A grinding wheel throws water all round; this wall catches it and leaves the wafer a way in. Datum: the wheel's axis and middle plane; angles from the wafer's side.

- Wheel 150 diameter, 20 thick; its nut reaches 29 below the plane.
- The wall is welded under a flat round lid, 180 across, whose underside is 51.5 up.
- Wafers to 150 mm come in level with the wheel, to 148.8 between centres at the rim and 143.1 at their flat.
- Two 6 mm spray tubes stand 83 from the axis at ±31 degrees.
- A 6 mm air hose leaves at 90 degrees, 37 up.
- Bellows stand 100 behind the axis. Under the wafer comes its chuck, 84 across, to 97.9 between centres.
- Water with abrasive sludge, rinsed daily.
- 40 a year.

The wall has to fit between the spray tubes, which reach 86 mm from the axis, and the bellows at 100. A band of 180 outside diameter in 1.5 mm sheet clears the tubes by 2.5 mm and the bellows by 10.

It is a strip of 304, laser-cut flat with its openings, rolled and welded shut. The seam lies at the back, opposite the wafer. This needs no tool.

The band reaches 30 mm below the wheel's plane. That covers the nut.

A 150 mm wafer fed in to its flat crosses the band over ±27 degrees, and the chuck over about ±25. The window spans ±32, which leaves about 7 mm beside the wafer. It runs from the lower edge, so that the chuck can enter, to 24 mm above the plane. Above it the band stays whole and holds the ring round. A 16 mm port lets the hose out.

The part in build123d (millimetres):

```python
"""Hood band."""

import math
from build123d import *

UP = (0, 0, 1)
DOWN = (0, 0, -1)
RIGHT = (1, 0, 0)
BACK = (0, 1, 0)
FORE = (0, -1, 0)
CUT = Mode.SUBTRACT
WET = 1.5
AIR_RING_Z = (33, 41)
PURGE_Z = sum(AIR_RING_Z) / 2
HOUSING_Z = (53, 265)
HOOD_R = 90
HOOD_Z = -30
HOOD_WINDOW = (32, 24)
HOOD_SEAM = 0.3
HOOD_PORT = 16


def span(size, middle=0):
    return middle - size / 2, middle + size / 2


def polar(r, angle):
    return r * math.cos(math.radians(angle)), r * math.sin(math.radians(angle))


def at(point, way=UP):
    """A place whose z axis points along way."""
    return Plane(point, x_dir=UP if way[0] and way[1] else BACK if way[0] else RIGHT, z_dir=way).location


def block(x, y, z, mode=Mode.ADD, r=0, along=Axis.Z):
    """A box between three spans, with the edges along one axis rounded."""
    box = Solid.make_box(*(abs(b - a) for a, b in (x, y, z)), Plane((min(x), min(y), min(z))))
    add(box.fillet(r, box.edges().filter_by(along)) if r else box, mode=mode)


def rods(d, length, points, way=UP, mode=Mode.ADD):
    with Locations(*[at(p, way) for p in points]):
        Cylinder(d / 2, length, align=(Align.CENTER, Align.CENTER, Align.MIN), mode=mode)


def drill(d, depth, points, way=DOWN):
    rods(d, depth, points, way, CUT)


def prism(sketch, z, mode=Mode.ADD, plane=Plane.XY):
    """A sketch drawn out between two heights over a plane."""
    add([Solid.extrude(plane.offset(z[0]) * face, plane.z_dir * (z[1] - z[0])) for face in sketch.faces()], mode=mode)


def outline(*points):
    return Face(Wire.make_polygon(points))


def turned(*profile, mode=Mode.ADD):
    """A closed profile of (diameter, height) revolved about z."""
    add(Solid.revolve(outline(*[(d / 2, 0, z) for d, z in profile]), 360, Axis.Z), mode=mode)


def stepped(start, *steps, bore=0, edge=0, mode=Mode.ADD):
    """Rounds on the z axis from start, each (diameter, height where it ends); edge chamfers both ends."""
    heights = [start, *(z for _, z in steps)]
    rim = [p for (d, z), low in zip(steps, heights) for p in ((d, low), (d, z))]
    if edge:
        (d0, z0), (d1, z1) = rim[0], rim[-1]
        rim = [(d0 - 2 * edge, z0), (d0, z0 + edge), *rim[1:-1], (d1, z1 - edge), (d1 - 2 * edge, z1)]
    turned((bore, start), *rim, (bore, heights[-1]), mode=mode)


half, top = HOOD_WINDOW
with BuildPart() as band:  # rolled, with its welded seam at the back
    stepped(HOOD_Z, (2 * HOOD_R, HOUSING_Z[0] - WET), bore=2 * (HOOD_R - WET))
    prism(outline((0, 0), polar(2 * HOOD_R, -half), polar(2 * HOOD_R, half)), (HOOD_Z, top), CUT)
    block((-HOOD_R, 0), span(HOOD_SEAM), (HOOD_Z, HOUSING_Z[0]), CUT)
    drill(HOOD_PORT, 10, [(0, HOOD_R, PURGE_Z)], FORE)

result = band.part
```
